Please design the plate that carries a delivery robot's two rear castors and the units above them. Datum: the robot's vertical axis, x left, y rearward, in mm.

From below come five M8 studs with 16 mm shoulders, at (±198, 108), (0, 112) and (±136, 192); nuts or pillars close on them. The castors hang at (±61, 179), each by four M6 screws on a 48 square.

On top stand:
- battery tray: M6 at (±114.5, 72)
- relay bracket: M4 at (−170, 119), (−70, 119)
- circuit board: M3 at x 47 and 147, y 115 and 181
- rear panel: M4 at (±52, 225)

The outer cover's inside is at radius 258.5. The drive wheels, at x 168 to 224 on both sides, reach back to y 83. On a sill one castor may take 550 N. Dry, indoors, 50 a year.

Everything bolts to one level, so a flat plate does the job: 8 mm 6061-T6, laser cut, then drilled and tapped in a jig, with no die to pay off.

The outline is a segment of radius 245, 13.5 mm inside the cover. Its straight front edge at y 95 stays 12 mm behind the wheels. Only the tray's screws lie further forward, so two round-ended lugs, 26 wide, reach out to them between the wheels.

Taken as a beam between the studs at x ±136, 550 N at x 61 gives 550 × 197 × 75 / 272 = 30 N m. Over the castor's 60 mm width, less two M6 holes, that is 58 MPa against about 275. The thickness also gives M6 eight turns of thread, so the castors need no nuts.

The stud holes are 8.2 with a small lead-in below: the plate drops over all five and is located by them.

The part in CadQuery (millimetres):

```python
"""Rear shelf."""

import math

import cadquery as cq

PLATE = 8  # frame plates
EDGE = 0.5
PILOT_HOLE = 8.2
REAR_PILLARS = [(-198, 108), (0, 112), (198, 108)]
REAR_STAYS = [(-136, 192), (136, 192)]  # spacers beside the rear castors, with a nut in place of a pillar
SEGMENT_R, SEGMENT_Y = 245, 95  # front castor plate and rear shelf
CASTOR_X, CASTOR_Y = 61, 179  # as far fore and aft as the skirt allows
CASTORS = [(i * CASTOR_X, j * CASTOR_Y) for j in (-1, 1) for i in (-1, 1)]
CASTOR_PITCH = 48
CASTOR_SCREWS = [(x + i * CASTOR_PITCH / 2, y + j * CASTOR_PITCH / 2) for x, y in CASTORS for i in (-1, 1) for j in (-1, 1)]
BATTERY_Y = -20
TRAY_HOLES, TRAY_LUG = (229, 184), 26  # the tray bridges the front castor plate and two lugs of the rear shelf
DIN_X = -120
DIN_Y = 101
DIN_SCREW_SPAN = 100
DIN_FOOT_SCREW_Y = 18
BOARD_MARGIN = 5
POWER_BOARD_AT, POWER_BOARD = (97, 148), (110, 76)
PANEL_SCREWS = [(-52, 225), (52, 225)]


def pattern(span, centre=(0, 0)):
    """The corners of a rectangle of holes; two holes where one side is 0."""
    return sorted({(centre[0] + i * span[0] / 2, centre[1] + j * span[1] / 2) for i in (-1, 1) for j in (-1, 1)})


def board_holes(size, centre=(0, 0)):
    return pattern([side - 2 * BOARD_MARGIN for side in size], centre)


def pilot_hole():
    """Up through a plate from z = 0, with a lead-in for a pillar's stud."""
    r = PILOT_HOLE / 2
    return (
        cq.Workplane("XZ")
        .polyline([(0, 0), (r + EDGE, 0), (r, EDGE), (r, PLATE), (0, PLATE)])
        .close()
        .revolve(360, (0, 0, 0), (0, 1, 0))
    )


DIN_SCREWS = pattern((DIN_SCREW_SPAN, 0), (DIN_X, DIN_Y + DIN_FOOT_SCREW_Y))
TRAY_SCREWS = pattern(TRAY_HOLES, (0, BATTERY_Y))
REAR_TAPS = {6: CASTOR_SCREWS[8:] + TRAY_SCREWS[1::2], 4: DIN_SCREWS + PANEL_SCREWS, 3: board_holes(POWER_BOARD, POWER_BOARD_AT)}

spacers = REAR_PILLARS + REAR_STAYS
lugs = TRAY_SCREWS[1::2]
half_chord = math.sqrt(SEGMENT_R**2 - SEGMENT_Y**2)

plate = (
    cq.Workplane("XY")
    .moveTo(-half_chord, SEGMENT_Y)
    .lineTo(half_chord, SEGMENT_Y)
    .threePointArc((0, SEGMENT_R), (-half_chord, SEGMENT_Y))
    .close()
    .extrude(PLATE)
    .edges("|Z")
    .fillet(12)
)
for x, y in lugs:
    lug = (
        cq.Workplane("XY")
        .center(x, SEGMENT_Y)
        .slot2D(2 * (SEGMENT_Y - abs(y)) + TRAY_LUG, TRAY_LUG, 90)
        .extrude(PLATE)
    )
    plate = plate.union(lug)

# Tapped holes at their major diameter
for d, places in REAR_TAPS.items():
    plate = plate.cut(cq.Workplane("XY").pushPoints(places).circle(d / 2).extrude(PLATE))
for x, y in spacers:
    plate = plate.cut(pilot_hole().translate((x, y, 0)))

result = plate
```
